A robot's driven wheel turns on this fixed axle, which also holds the motor's stator; 200 are needed a year. Measured outward from the wheel's middle plane, a 20 × 42 × 12 bearing lies from -32 to -20 (a lip seal runs on the same seat, from -39.5) and a 17 × 35 × 10 one from 17 to 27; their inner rings must slide on by hand and keep 0.1 mm of end play, set by a shim of about 0.5. The stator's 22 mm bore runs from -2 to 15 and has a 6 mm keyway. The leg's face is at -44, and a 17 × 30 × 3 washer lies on it, toward the wheel; there the leg is 10 mm thick, with a downward-open slot 14.06 wide and a 30 mm recess behind it for a fastening, under a guard at -87. A 6 mm cable must get from the stator's inboard side, between -19 and -3, to the leg's far side. A kerb pushes the wheel's middle plane with 2.8 kN, in wet surroundings.

The kerb load bends the axle most where it enters the leg: 2.8 kN × 44 mm = 123 N m. The leg's slot allows only 14 mm across flats there. On a 16 mm stud with an 8 mm bore that gives about 350 MPa, so I choose stainless 420, turned and hardened. It also resists the wet.

The stud is threaded M16 × 1.5 from its end to -47 only: at the leg's face, a thread's 14.16 mm root would bring the stress to about 490 MPa. A nut in the recess pulls the axle's shoulder, at -41, against the washer on the leg. The bore takes the cable and stops at -6; a 7 mm wide slot from -19 to -3 lets it out to the stator.

Diameters step down outward from a 25 mm collar, so stator and outer bearing go on from one end. The collar's two faces locate the stator and the inner bearing. Both bearing seats are ground 0.01 under size, so the rings slide. The step at 16.4 leaves 0.6 before the outer bearing: a 0.5 shim and 0.1 of play. A keyway beside the slot carries the motor's torque.

The model, in FreeCAD:

```python
"""Axle. Fixed and hollow: the cable leaves it by a slot, a key holds the stator, two flats hold it in the leg.
The bearings' outer rings turn and are pressed; their inner rings stand still under the load and slide on."""

import FreeCAD as App
import Part
from FreeCAD import Vector

G6 = -0.01
LEAD = 0.5  # lead-in chamfer
DRUM_FLOOR = 17
COVER_HUB = (-40, -20)
AXLE_END, AXLE_SHOULDER, AXLE_TIP, AXLE_FLATS, AXLE_BORE, AXLE_FLOOR = -70, -41, 27, 14, 8, -6
AXLE_THREAD, STATOR_Z, KEY_FLOOR = 16, -2, 7.5
AXLE_SEATS = (20 + G6, 22.04, 17 + G6)  # inner bearing, stator, outer bearing
HUB_SHIM, END_PLAY = 0.5, 0.1  # the shim is picked to leave this play between the wheel bearings
AXLE_STEP = DRUM_FLOOR - END_PLAY - HUB_SHIM
AXLE_SLOT, AXLE_KEY = (-11, 16, 7), (7, 14, 6)  # middle, length, width


def turned(profile):
    """Revolves (radius, z) corners about z."""
    points = [Vector(r, 0, z) for r, z in profile]
    face = Part.Face(Part.makePolygon(points + points[:1]))
    return face.revolve(Vector(0, 0, 0), Vector(0, 0, 1), 360)


def slot(middle, length, width, y0, y1):
    """A slot along z with rounded corners, from y0 to y1."""
    box = Part.makeBox(width, y1 - y0, length, Vector(-width / 2, y0, middle - length / 2))
    corners = [e for e in box.Edges if abs(e.CenterOfMass.y - (y0 + y1) / 2) < 0.01]
    return box.makeFillet(width / 2 - 0.25, corners)


stud, (cover, stator, drum), collar = AXLE_THREAD / 2, (d / 2 for d in AXLE_SEATS), COVER_HUB[1]
axle = turned([(AXLE_BORE / 2, AXLE_END), (stud - 1, AXLE_END), (stud, AXLE_END + 1), (stud, AXLE_SHOULDER),
               (cover - 0.3, AXLE_SHOULDER), (cover, AXLE_SHOULDER + 1), (cover, collar),
               (12.5, collar), (12.5, STATOR_Z), (stator, STATOR_Z), (stator, AXLE_STEP - LEAD),
               (stator - LEAD, AXLE_STEP), (drum, AXLE_STEP), (drum, AXLE_TIP - LEAD), (drum - LEAD, AXLE_TIP),
               (0, AXLE_TIP), (0, AXLE_FLOOR),
               (AXLE_BORE / 2, AXLE_FLOOR)])
for x in (-12, AXLE_FLATS / 2):
    axle = axle.cut(Part.makeBox(12 - AXLE_FLATS / 2, 24, AXLE_SHOULDER - AXLE_END, Vector(x, -12, AXLE_END)))
axle = axle.cut(slot(*AXLE_SLOT, 0, 13))
axle = axle.cut(slot(*AXLE_KEY, KEY_FLOOR, 12))

result = axle.removeSplitter()
Part.show(result)
```
